Electricians padlock the cover of an overhead switch box shut. They need a fixed eye on the box that stands out through the cover.
- Heights are measured from the box's back wall. The eye is fixed to the inner face of a 3 mm steel end plate, which ends at height 122 mm.
- The shut cover's outer face is at 124 mm.
- The cover's slot is 29 mm wide and leaves 5 mm from the end plate's inner face to the slot's edge.
- Padlock shackle: 7 mm.
- The cover's rim laps the box by 14 mm. With the padlock on, the cover may lift 8 mm at most.
- A hand may pull at the cover with 130 N.
- The cover swings on and off over the eye, so nothing may catch.
- Dry indoor use; 1,500 a year.

A flat plate is enough: 50 x 25 x 3 mm, laser cut from S355. It has the same thickness as the end plate, which suits spot welding, and 26 mm of its length lies against that plate for the welds.

At 25 mm wide it has 2 mm on each side in the cover's slot. Its outer corners are rounded to 8 mm, so the slot finds its way over them as the cover closes.

The padlock hole is 8 mm for the 7 mm shackle. Its centre is 10 mm above the cover, so its near edge is 6 mm above. A locked cover can lift those 6 mm and the shackle's 1 mm of play, and its rim still laps the box by 7 mm.

Strength does not decide the size. With 8 mm of metal beyond the hole, a 130 N pull shears 2 x 8 x 3 = 48 mm², or 2.7 MPa.

CAD program (FreeCAD, mm):

```python
"""Padlock tab. x runs outward from the box's back wall; x = 0 lies at height 96 mm."""

import FreeCAD as App
import Part
from FreeCAD import Vector

PLATE = 3
PADLOCK = 8
HASP_W = 25

hasp = Part.makeBox(50, HASP_W, PLATE, Vector(0, -HASP_W / 2, 0))
corners = [
    e for e in hasp.Edges
    if e.CenterOfMass.x > 50 - 0.01 and abs(e.CenterOfMass.y) > HASP_W / 2 - 0.01
]
hasp = hasp.makeFillet(8, corners)
hasp = hasp.cut(Part.makeCylinder(PADLOCK / 2, PLATE, Vector(38, 0, 0)))

result = hasp
Part.show(result)
```
